- Right wall of a slope mower's frame; carries track, drive and deck lift.
- Datum: x forward of the blade axis, z above ground, d inboard from the outer face.
- Gearmotor inside, x −198, z 270: 60 mm pilot, four M8 on a 96 circle from 30°, 96 N m.
- Lift bosses, 29.7 mm: x 261 and −9, z 278.
- Actuator: 8 mm pin at x 45, z 346; its forked eye has a 5.6 mm slot; 1,500 N.
- Closed track tubes, 40 square, outside: x 110 and −125, z 102.
- Deck pin with 20 mm head passes in at x 67, z 230.
- Push blade: M12 at x 428, z 139, 600 N.
- Cross members inside: angle at x 380, z 306; sheets at x −316 and −286.
- Top cover on z 442: M5 at x −270, d 53, and x −140, d 18.
- Battery cover on x −370: M6 at d 27, z 135 and 235.
- Box for the electrics, behind x −316: stands on this wall at z 256.
- Outdoors; 500 a year.

The actuator's fork straddles this wall and leaves 5.6 mm, so the plate is 5 mm. I use S355; the pin presses on it with 1,500 / (8 × 5) = 38 MPa.

Most of the other interfaces are holes in one plane. One laser cut places them together, and the gearmotor and lift pivots keep their spacing without a drilling jig.

The two covers need threads facing up and backward. I bend the plate's own edges inboard for them: a 66 mm flange on top and a 40 mm one at the rear, both with a 7.5 mm inside radius. Five millimetres give M5 and M6 enough thread, so no nuts have to be held inside. The M5 hole at x −140 begins only 3 mm from the bend, which would pull it out of round if it were cut in the flat blank. So the laser leaves this one out, and it is drilled 4.2 mm and tapped after bending.

A 24 mm hole lets the deck pin's head through. The lower front edge runs out as a horn to x 448, 20 mm past the push blade's bolt. Two 8 mm holes vent the track tubes, which are otherwise shut by welding.

CAD program (build123d, mm):

```python
"""Side plate right."""

import math
from build123d import *

SIDES = (-1, 1)
CLEAR = {3: 3.4, 4: 4.5, 5: 5.5, 6: 6.6, 8: 9, 10: 11, 12: 13}  # clearance holes
SHEET, BOX_T = 2, 1.2  # sheet thickness of the battery well, and of the battery's tray
CARCASS = 16
TREAD_H = 12
PATH_H = 6
WHEEL_D = 136
AXLE_Z = TREAD_H + CARCASS + PATH_H + WHEEL_D / 2
SPROCKET_X = -198
SPROCKET_Z = 270
FRAME_Y, SIDE_T, FRAME_TOP = 283, 5, 306
FRAME_FRONT, FRAME_REAR, FRAME_BOTTOM = 380, -316, 72
HORN_TIP, HORN_TOP, HORN_BOTTOM, HORN_HOLE = 450, 169, 112, (428, 139)  # one each side, for the push blade
POST_FRONT, POST_W, RAIL_H, WINDOW_SILL = -112, 18, 24, 334  # carry the top cover
FLANGE_W, FLANGE_ROOT, FLANGE_REAR, FLANGE_BEND = 66, -255, -285, 7.5
MEMBER_H = 52
BULKHEAD_LIP = 30
SIDE_STEP_Z = 425
OUTRIGGER_XS = (110, -125)
VENT_D = 8  # vents the closed outriggers
MOTOR_LEAN = 15
GEAR_PILOT = 60
GEAR_PCD = 96
PIVOT_X, PIVOT_SPAN, PIVOT_Z = 261, 270, 278
PIVOT_XS = (PIVOT_X, PIVOT_X - PIVOT_SPAN)
ARM, ARM_DROP = 200, 48
BOSS_D = 30
CUT_FIT = 0.3
LINK_PIN_D = 8
ACTUATOR_EAR = (45, 346)
ARM_ANGLE = math.degrees(math.asin(ARM_DROP / ARM))
ARM_REACH = ARM * math.cos(math.radians(ARM_ANGLE))
HANGER_XS, HANGER_Z = [x - ARM_REACH for x in PIVOT_XS], PIVOT_Z - ARM_DROP
PIN_WAY = 24  # through a side plate to the front hanger's pin
COVER_Z = 442
COVER_BOLTS = [(x, s * y) for s in SIDES for x, y in ((-270, 230), (-140, 265))]
BOX_FLOOR = 256
BATTERY = (77, 181, 167)
WELL_FRONT = FRAME_REAR + BULKHEAD_LIP
PAD_T = 6
PAD_SQUEEZE = 2
PAD_GAP = PAD_T - PAD_SQUEEZE
BATTERY_X = WELL_FRONT - SHEET - BOX_T - BATTERY[0] / 2
WELL_REAR = BATTERY_X - BATTERY[0] / 2 - PAD_GAP
WELL_FLANGE_W = 40
WELL_FLANGE_Z = 120
WELL_ARCH = (-278, 195)
WELL_BOLTS = [(s * 256, z) for s in SIDES for z in (135, 235)]
UP = (Align.CENTER, Align.CENTER, Align.MIN)
DOWN = (Align.CENTER, Align.CENTER, Align.MAX)


def outline(*corners):
    """A face through corners (x, y), or (x, y, radius) where one is rounded."""
    with BuildSketch() as face:
        Polygon(*[corner[:2] for corner in corners], align=None)
        for x, y, radius in (corner for corner in corners if len(corner) > 2):
            fillet(face.vertices().sort_by_distance((x, y, 0))[0], radius)
    return face.sketch


def folded(points, thickness, radius=None):
    """The section of a bent sheet that lies to the left of the line through points."""
    radius = radius or thickness
    ways = [(Vector(b) - Vector(a)).normalized() for a, b in zip(points, points[1:])]
    near, far = [], []
    for point, before, after in zip(points, [ways[0], *ways], [*ways, ways[-1]]):
        left = Vector(-before.Y - after.Y, before.X + after.X) * (thickness / (1 + before.dot(after)))
        turn = before.cross(after).Z
        radii = [(), ()] if abs(turn) < 1e-6 else [(radius + thickness,), (radius,)][::1 if turn > 0 else -1]
        near.append((*point, *radii[0]))
        far.append((point[0] + left.X, point[1] + left.Y, *radii[1]))
    return outline(*near, *far[::-1])


def polar(radius, angle, centre=(0, 0)):
    return centre[0] + radius * math.cos(math.radians(angle)), centre[1] + radius * math.sin(math.radians(angle))


def seat(at, way, across=None):
    """The place at a point whose z runs along way."""
    return Location(Plane(origin=at, z_dir=way, x_dir=across or ((0, 1, 0) if way[0] else (1, 0, 0))))


GEAR_BOLTS = [polar(GEAR_PCD / 2, 45 - MOTOR_LEAN + 90 * k, (SPROCKET_X, SPROCKET_Z)) for k in range(4)]


def make_side_plate_left():
    """Its outer face lies on y = 0."""
    top, (ear_x, ear_z) = COVER_Z - SIDE_T - FLANGE_BEND, ACTUATOR_EAR
    post_rear, rail, root = POST_FRONT - POST_W, COVER_Z - RAIL_H, WELL_REAR + SIDE_T + FLANGE_BEND + 1
    with BuildPart() as plate:
        with BuildSketch(Plane.XZ):
            add(outline(
                (FRAME_FRONT, FRAME_TOP), (ear_x + 14, FRAME_TOP, 8), (ear_x + 10, ear_z + 11, 9), (ear_x - 10, ear_z + 11, 9),
                (ear_x - 32, FRAME_TOP, 8), (POST_FRONT, FRAME_TOP, 12), (POST_FRONT, top), (FLANGE_ROOT, top),
                (FLANGE_ROOT - 7, SIDE_STEP_Z, 4), (FRAME_REAR, SIDE_STEP_Z), (FRAME_REAR, BOX_FLOOR, 2), (root, BOX_FLOOR), (root, WELL_FLANGE_Z - SIDE_T, 2),
                (WELL_REAR, WELL_FLANGE_Z - SIDE_T), (WELL_REAR, FRAME_BOTTOM), (WELL_ARCH[0], FRAME_BOTTOM, 4), (*WELL_ARCH, 12),
                (OUTRIGGER_XS[1] - 50, FRAME_BOTTOM, 25), (OUTRIGGER_XS[0] + 45, FRAME_BOTTOM, 25),
                (OUTRIGGER_XS[0] + 90, HORN_BOTTOM, 25), (HORN_TIP - 12, HORN_BOTTOM, 14), (HORN_TIP, HORN_TOP, 8),
                (PIVOT_X - 15, HORN_TOP, 18), (PIVOT_X + 35, FRAME_TOP - MEMBER_H - 14, 25), (FRAME_FRONT, FRAME_TOP - MEMBER_H)))
            add(outline((post_rear, WINDOW_SILL, 8), (post_rear, rail, 8), (FRAME_REAR + 34, rail, 8), (SPROCKET_X - 20, WINDOW_SILL, 12)), mode=Mode.SUBTRACT)
            with Locations((SPROCKET_X, SPROCKET_Z)):
                Circle((GEAR_PILOT + CUT_FIT) / 2, mode=Mode.SUBTRACT)
            with Locations(GEAR_BOLTS):
                Circle(CLEAR[8] / 2, mode=Mode.SUBTRACT)
            with Locations([(x, PIVOT_Z) for x in PIVOT_XS]):
                Circle(BOSS_D / 2, mode=Mode.SUBTRACT)
            with Locations([(x, AXLE_Z) for x in OUTRIGGER_XS]):
                Circle(VENT_D / 2, mode=Mode.SUBTRACT)
            with Locations(ACTUATOR_EAR):
                Circle((LINK_PIN_D + CUT_FIT) / 2, mode=Mode.SUBTRACT)
            with Locations((HANGER_XS[0], HANGER_Z)):
                Circle(PIN_WAY / 2, mode=Mode.SUBTRACT)
            with Locations(HORN_HOLE):
                Circle(CLEAR[12] / 2, mode=Mode.SUBTRACT)
        extrude(amount=SIDE_T)
        with BuildSketch(Plane.YZ.offset(FLANGE_ROOT)):  # the flange under the cover
            add(folded([(0, top - 1), (0, COVER_Z), (-FLANGE_W, COVER_Z)], SIDE_T, FLANGE_BEND))
        extrude(amount=POST_FRONT - FLANGE_ROOT)
        with BuildSketch(Plane.XY.offset(COVER_Z)):
            add(outline((FLANGE_ROOT, -2 * SIDE_T - FLANGE_BEND), (FLANGE_REAR, -40, 8), (FLANGE_REAR, -FLANGE_W, 5), (FLANGE_ROOT, -FLANGE_W)))
        extrude(amount=-SIDE_T)
        with Locations([(x, y - FRAME_Y, COVER_Z) for x, y in COVER_BOLTS if y > 0]):
            Cylinder(5 / 2, SIDE_T, align=DOWN, mode=Mode.SUBTRACT)  # M5; the front one isn't cut in the blank, but drilled and tapped after bending
        with BuildSketch(Plane.XY.offset(WELL_FLANGE_Z)):  # the flange for the battery cover, on which the box stands
            add(folded([(root, 0), (WELL_REAR, 0), (WELL_REAR, -WELL_FLANGE_W)], SIDE_T, FLANGE_BEND))
        extrude(amount=BOX_FLOOR - WELL_FLANGE_Z)
        with Locations([seat((WELL_REAR, y - FRAME_Y, z), (1, 0, 0)) for y, z in WELL_BOLTS if y > 0]):
            Cylinder(6 / 2, SIDE_T, align=UP, mode=Mode.SUBTRACT)  # M6
    return plate.part


with BuildPart() as plate:
    add(mirror(make_side_plate_left(), Plane.XZ, mode=Mode.PRIVATE))

result = plate.part
```
